- Protects the brake and encoder on the inner end of a pallet truck's hub motor from floor dust and tyre debris, and lets the leads out.
- Datum: the outer face of the vertical steel leg that carries the motor, and the wheel axle.
- Opening in the leg: Ø104. Motor screw heads inside it reach radius 51.
- Brake: Ø66, up to 15 out from the face. Encoder: 54 across, up to 28 out.
- The leg has four M4 threads on a 124 circle, at 45° to the vertical.
- Eight M6 screw heads, Ø10 and 6 high, stand on the same face on a 122 circle, the first at 22.5° to the vertical.
- Five leads, each 4 thick at 4.5 pitch, rise vertically 15 out from the face.
- The assembly steers about a vertical axis 62 behind the face. Everything must stay within 110 of that axis.
- No load but the leads' tug.
- Needed: 200 a year.

This is a light cup with ears and a side opening, 200 times a year. Printing it in PA12 gives all of that in one piece without a mould.

The room inside is Ø104, the same as the leg's opening, so nothing overhangs the motor's screw heads. It is 31 deep, which leaves 3 beyond the encoder. Walls and end are 3 thick, so the cup is Ø110 and 34 long. The M6 heads come in to radius 56, so it clears them by 1.

Its far rim is the point that swings widest. With a square edge it would reach √(55² + 96²) = 111 from the steering axis, just over the limit. An 8 mm round brings that down to 108. The inside corner has a 5 mm round.

Four ears, 5 thick, take the M4 screws outside the cup wall. The outlet is a 42 × 16 slot at the top, centred 15 from the leg. The row of leads is 22 wide, so they have room to spread as they turn upward. By itself the slot would let dust and debris fall in on the brake: the row leaves it open by 6 on each side and by 10 at each end. So a plug of closed-cell foam closes it round the leads. The plug is 44 × 18, so that it is squeezed into the slot, and 10 thick, since the curved wall takes up 7.4 of depth across the slot. It is slit lengthwise from one end to 6 short of the other. Once the leads are through the slot and the cover is screwed on, the plug is slipped round them from the side and pressed in from above.

The part in build123d (millimetres):

```python
"""Brake cover. Z runs along the axle, out from the leg's outer face at z = 0; +Y is up on the truck."""

import math
from build123d import *

SHIELD_D = 104
COVER_L = 34
COVER_BOLTS = (124, 4, 45)
COVER_OUTLET = 15
UP = (Align.CENTER, Align.CENTER, Align.MIN)
CLEAR = {3: 3.4, 4: 4.5, 5: 5.5, 6: 6.6, 8: 9, 10: 11}


def polar(r, angle, centre=(0, 0)):
    return centre[0] + r * math.cos(math.radians(angle)), centre[1] + r * math.sin(math.radians(angle))


def bolts(circle, centre=(0, 0)):
    """The points of a bolt circle: diameter, count, first angle."""
    return [polar(circle[0] / 2, circle[2] + k * 360 / circle[1], centre) for k in range(circle[1])]


def disc(d, z0, z1, at=((0, 0),), mode=Mode.ADD):
    with Locations(*((x, y, min(z0, z1)) for x, y in at)):
        Cylinder(d / 2, abs(z1 - z0), align=UP, mode=mode)


def holes(d, at, z0=-500, z1=500):
    disc(d, z0, z1, at, Mode.SUBTRACT)


with BuildPart() as cover:
    disc(SHIELD_D + 6, 0, COVER_L)
    fillet(cover.edges().group_by(Axis.Z)[-1], 8)
    with BuildSketch():
        with PolarLocations(COVER_BOLTS[0] / 2 - 3, COVER_BOLTS[1], COVER_BOLTS[2]):
            SlotOverall(18, 12)
    extrude(amount=5)
    with BuildPart(mode=Mode.SUBTRACT) as room:
        disc(SHIELD_D, 0, COVER_L - 3)
        fillet(room.edges().group_by(Axis.Z)[-1], 5)
    holes(CLEAR[4], bolts(COVER_BOLTS))
    # The leads' outlet; a slit foam plug, 44 x 18 x 10, is pressed in round them
    with BuildSketch(Plane.XZ.offset(-SHIELD_D / 2)):
        with Locations((0, COVER_OUTLET)):
            SlotOverall(42, 16)
    extrude(amount=8, both=True, mode=Mode.SUBTRACT)

result = cover.part
```
